This part closes a 350 x 380 mm box column and carries its hoist. From the column's centre, a shaft with 122 mm sheaves 100 mm either side lies 55 mm forward and 42.9 above the part's top, in two pillow blocks 150 mm either side with M14 bolts 121 apart; a second such shaft lies 234 mm forward, level with the column's top, in cheeks below the part. A gearbox plate hangs down the right side and must clear the column by 2 mm, a chain keeper takes M8 screws 45 and 80 mm behind centre, and a ledge behind the column has M12 threads at 0 and 100 mm either side, 210 mm back. Lines pull down with 9.4 kN in front of the column and 3.4 kN inside it; build 40 a year.

A 20 mm S235 plate rests on the column's walls and carries both shafts. It is laser-cut. Its holes are drilled and tapped after the cheeks and gearbox plate are welded on, so that weld shrinkage doesn't shift the bearings.

The plate is 354 mm wide, 2 mm past each wall, which gives the gearbox plate its clearance. The front sheaves reach back to 173 mm from centre. A notch 250 mm wide ends at 160 and leaves 13. The upper sheaves dip 18 mm into the plate, so they get a 240 x 135 mm window, which also lets the ropes down at the column's centre.

Behind the column a tongue 250 mm wide and 40 deep takes three M12 bolts. The 9.4 kN acts about 100 mm in front of the front wall and would tip the cap forward. The 3.4 kN inside holds most of that, and the bolts take the rest, about 0.7 kN together.

The model, in FreeCAD:

```python
"""Column cap."""

import FreeCAD as App
import Part
from FreeCAD import Vector

PLATE = 20
CLEAR = {4: 4.5, 5: 5.5, 6: 6.6, 8: 9, 10: 11, 12: 13.5, 16: 17.5, 20: 22}
COLUMN_L = 350
COLUMN_W = 380
COLUMN_TOP = 2850
SIDE_X = COLUMN_L / 2
FRONT_Y = -COLUMN_W / 2
SHEAVE_R = 55
KEEPER_SCREWS = (45, 80)
BLOCK_X = 150
BLOCK_H = 42.9
BLOCK_BOLTS = 121
DRIVE_AT = (-SHEAVE_R, COLUMN_TOP + BLOCK_H)
CAP_PLAY, LEDGE, LEDGE_X = 2, 40, 125
CAP_BOLTS = [(x, LEDGE / 2 - FRONT_Y) for x in (-100, 0, 100)]
DRIVE_X = SIDE_X + CAP_PLAY


def rect(x0, x1, y0, y1, r):
    """A block as thick as the plate, its upright edges rounded."""
    block = Part.makeBox(x1 - x0, y1 - y0, PLATE, Vector(x0, y0, 0))
    upright = [e for e in block.Edges if e.BoundBox.ZLength > PLATE / 2]
    return block.makeFillet(r, upright)


def plate(corners, thick, holes, windows):
    """A flat piece on z = 0; holes: {diameter: centres}."""
    points = [Vector(x, y, 0) for x, y in corners]
    piece = Part.Face(Part.makePolygon(points + points[:1])).extrude(Vector(0, 0, thick))
    tools = list(windows)
    for d, centres in holes.items():
        for x, y in centres:
            tools.append(Part.makeCylinder(d / 2, thick, Vector(x, y, 0)))
    for tool in tools:
        piece = piece.cut(tool)
    return piece


bolts = [(x, DRIVE_AT[0] + y) for x in (-BLOCK_X, BLOCK_X) for y in (-BLOCK_BOLTS / 2, BLOCK_BOLTS / 2)]
wheels = [rect(-125, 125, FRONT_Y - 20, FRONT_Y + 30, 10), rect(-120, 120, -110, 25, 10)]
holes = {14: bolts, CLEAR[12]: CAP_BOLTS, 8: [(0, y) for y in KEEPER_SCREWS]}
half = [(DRIVE_X, FRONT_Y), (DRIVE_X, -FRONT_Y), (LEDGE_X, -FRONT_Y), (LEDGE_X, LEDGE - FRONT_Y)]

result = plate(half + [(-x, y) for x, y in half[::-1]], PLATE, holes, wheels)
Part.show(result)
```
